A circuit breaker's frame needs a removable top deck, fitted after the mechanism, to carry control switches and hook down the phase barriers; 600 a year, and two more decks can share its outline. From the centre line (x), the barriers' rear edge (y, rearward) and the deck's top (z), it meets M6 spacers ending at x ±242, y −170 and 50, z −17, between a cover at y −323 and a panel at y 80. Live poles pass up through it within x ±204 behind y −130, and hooks 25 long on 3 mm barriers at x ±70 and ±216.5 drop in from y −172 and slide 10 forward; below, a magnet centred on (154, −251) has M10 bolts at ±33, ±53 and a core whose holes, 24 off its axis, let it be turned and locked from above. The side plates' lifting eyes, 5 thick and 50 long, stand up through the deck at x ±230.5, y −68; a handle's crank and link swing up into it within x −25 to 15, y −317 to −305; and two 3 mm links, to a flag and the switches, work through it at x 9 and −62, about y −208 and −218.

The deck carries light switches but is full of openings, so painted DC01 sheet, 3 mm thick, is enough once its edges are turned down. Front and sides drop 23 mm, and the side skirts close over the spacer ends. I press it: three decks of one outline, 490 x 403, give one tool 1,800 parts a year, and only the piercing and this deck's rear edge differ. At its full 403 this deck would have no play between a cover and a panel 403 apart, and would jam on paint and tolerance. A shorter rear edge alone wouldn't free it, as its bolts would hold the front skirt against the cover. So all holes and openings in its top and sides are pierced 0.5 nearer its front, which sets the deck 0.5 back from the cover, and its rear edge is trimmed by 1.5, to y 79, which leaves 1 free at the panel. It can't stand further back, as the magnet's top plate comes up behind the front skirt at y −319: the 3 mm skirt has 4 to stand in, and 0.5 free on either face.

The notch for the poles is 428 wide and runs from y −142 out through the rear edge, so the deck can be lowered with the poles in place. It leaves 10 mm beside the live parts. The two arms that remain are 31 wide, or 24 of metal where a 7 x 58 slot lets a lifting eye through, each stiffened by its skirt and held by a bolt at y 50.

Each barrier slot is 4 x 25.8: the hook drops in, then slides forward under the sheet. A window of 52 x 24 behind the magnet's axis lets a bar reach the core, and an M5 hole beside it takes the lock screw.

The part in CadQuery (millimetres):

```python
"""Upper shelf."""

import math
import cadquery as cq


def polar(origin, radius, angle):
    return origin[0] + radius * math.cos(math.radians(angle)), origin[1] + radius * math.sin(math.radians(angle))


O, BOTH, THROUGH = (0, 0), (-1, 1), 800
CLEAR = {3: 3.4, 4: 4.5, 5: 5.5, 6: 6.6, 8: 9, 10: 11, 12: 13.5}
WELD_NUT_HOLE = {5: 7, 8: 10.5}
PAN_HALF, PAN_FRONT, PAN_HIGH, PAN_T, PAN_EDGE, PAN_CORNER = 245, -323, 23, 3, 9, 14
UPPER_Z = 344
PLATE_T = 5
PANEL_Y = 80
PANEL_REAR = 108
SHELF_BACK, SHELF_REAR = 0.5, 79  # how far the shelf stands back from the cover, and its trimmed rear edge
SIDE_IN = 228
SIDE_OUT = SIDE_IN + PLATE_T
SHELF_BOLTS = [(-170, 327), (50, 327)]
NOTCH_HALF, NOTCH_FRONT, NOTCH_R = 214, -142, 10
LIFTING_EYE = (-68, 400)
EYE_HALF = 25
PITCH = 140
BARRIER_T = 3
STRIP_HALF = 218
BARRIERS = (-STRIP_HALF + BARRIER_T / 2, -PITCH / 2, PITCH / 2, STRIP_HALF - BARRIER_T / 2)
HOOK_Y, HOOK_LONG, HOOK_BITE = -182, 25, 10
CRANK_T = 15
LEVER_T = 8
ROCKER_X = 52.3
HANDLE_CRANK_T = 6
HANDLE_CRANK_Y = -310.5
LIFT_Y = -305
SOLENOID = (154, -251)
SOLENOID_BOLTS = [(s * 33, t * 53) for s in BOTH for t in BOTH]
CORE_PINS = [polar(O, 24, 180 + 45 * k) for k in range(8)]
CORE_LOCK, CORE_WINDOW = (SOLENOID[0] + CORE_PINS[0][0], SOLENOID[1]), (52, 24, 6, 21)  # the window's width, depth, corners and distance behind the core's axis
THIN_T = 3
FLAG_X = CRANK_T / 2 - THIN_T
AUX_X = -166
AUX_BOLTS = [(AUX_X + s * 45, -287) for s in BOTH]
AUX_DRIVE_X = -ROCKER_X - LEVER_T
BLOCK_X = 164
BLOCK_Y = -274
BLOCK_FEET = (-46, 44)
BLOCK_MIDDLE = 8
NAMEPLATE_X, NAMEPLATE_Z, NAMEPLATE_SCREWS = 154, 328, (-48, 48)
BLOCK_BOLTS = [(BLOCK_X + x, BLOCK_Y + BLOCK_MIDDLE) for x in BLOCK_FEET]
GROMMETS = [(-176, -172), (52, -246)]
GROMMET_D = 20


def centred(wide, high, radius=0, centre=O, deep=PAN_T):
    """A block down from z = 0, its upright edges rounded."""
    block = cq.Workplane("XY").center(*centre).rect(wide, high).extrude(-deep)
    return block.edges("|Z").fillet(radius) if radius else block


def patch(x0, x1, y0, y1, radius=0, deep=PAN_T):
    return centred(abs(x1 - x0), abs(y1 - y0), radius, ((x0 + x1) / 2, (y0 + y1) / 2), deep)


def pan_form(inset, deep=PAN_HIGH):
    half, nose, corner = PAN_HALF - inset, PAN_FRONT + inset, PAN_CORNER - inset
    return (
        cq.Workplane("XY", origin=(0, 0, -deep))
        .center(0, (nose + PANEL_Y) / 2)
        .rect(2 * half, PANEL_Y - nose)
        .extrude(deep - inset)
        .edges("|Z").edges("<Y").fillet(corner)
        .faces(">Z").edges("not >Y").fillet(PAN_EDGE - inset)
    )


def pan():
    """The pressing that base and shelves share: turned down at the front and sides, its top at z = 0."""
    return pan_form(0).cut(pan_form(PAN_T))


def on_solenoid():
    return [(SOLENOID[0] + x, SOLENOID[1] + y) for x, y in SOLENOID_BOLTS]


def crank_window():
    """For the handle's crank and link."""
    return patch(-32, 18, HANDLE_CRANK_Y - HANDLE_CRANK_T - 1, LIFT_Y + 2, 2, PAN_EDGE)


def eye_slots():
    """For the lifting eyes of the side plates."""
    return [patch(s * (SIDE_IN - 1), s * (SIDE_OUT + 1), LIFTING_EYE[0] - EYE_HALF - 4, LIFTING_EYE[0] + EYE_HALF + 4, 2) for s in BOTH]


shelf = pan().translate((0, SHELF_BACK, 0))  # its front skirt stands free between the cover and the solenoid
shelf = shelf.cut(patch(-2 * PAN_HALF, 2 * PAN_HALF, SHELF_REAR, PANEL_REAR, deep=2 * PAN_HIGH))  # clears the back panel
shelf = shelf.cut(patch(-NOTCH_HALF, NOTCH_HALF, NOTCH_FRONT, PANEL_REAR, NOTCH_R))  # poles
shelf = shelf.cut(crank_window())
for slot in eye_slots():
    shelf = shelf.cut(slot)
for x, y in ((FLAG_X + 4.5, -208), (AUX_DRIVE_X - 1.5, -218)):
    shelf = shelf.cut(patch(x - 5, x + 5, y - 28, y + 28, 3))
wide, high, radius, behind = CORE_WINDOW
shelf = shelf.cut(centred(wide, high, radius, (SOLENOID[0], SOLENOID[1] + behind)))  # the solenoid's core is set through it
for x in BARRIERS:
    shelf = shelf.cut(patch(x - 2, x + 2, HOOK_Y + HOOK_BITE - 0.3, HOOK_Y + HOOK_BITE + HOOK_LONG + 0.5))

shelf = (
    shelf.faces(">Z").workplane(origin=(0, 0, 0))
    .pushPoints([CORE_LOCK]).hole(5)
    .pushPoints(on_solenoid()).hole(CLEAR[10])
    .pushPoints(GROMMETS).hole(GROMMET_D)
    .pushPoints(AUX_BOLTS + BLOCK_BOLTS).hole(WELD_NUT_HOLE[5])
)

shelf_bolts = (
    cq.Workplane("YZ")
    .pushPoints([(y, z - UPPER_Z) for y, z in SHELF_BOLTS])
    .circle(CLEAR[6] / 2)
    .extrude(THROUGH, both=True)
)
nameplate_screws = (
    cq.Workplane("XZ", origin=(0, PAN_FRONT + SHELF_BACK, 0))
    .pushPoints([(NAMEPLATE_X + x, NAMEPLATE_Z - UPPER_Z) for x in NAMEPLATE_SCREWS])
    .circle(4 / 2)
    .extrude(-PAN_T)
)

result = shelf.cut(shelf_bolts).cut(nameplate_screws)
```
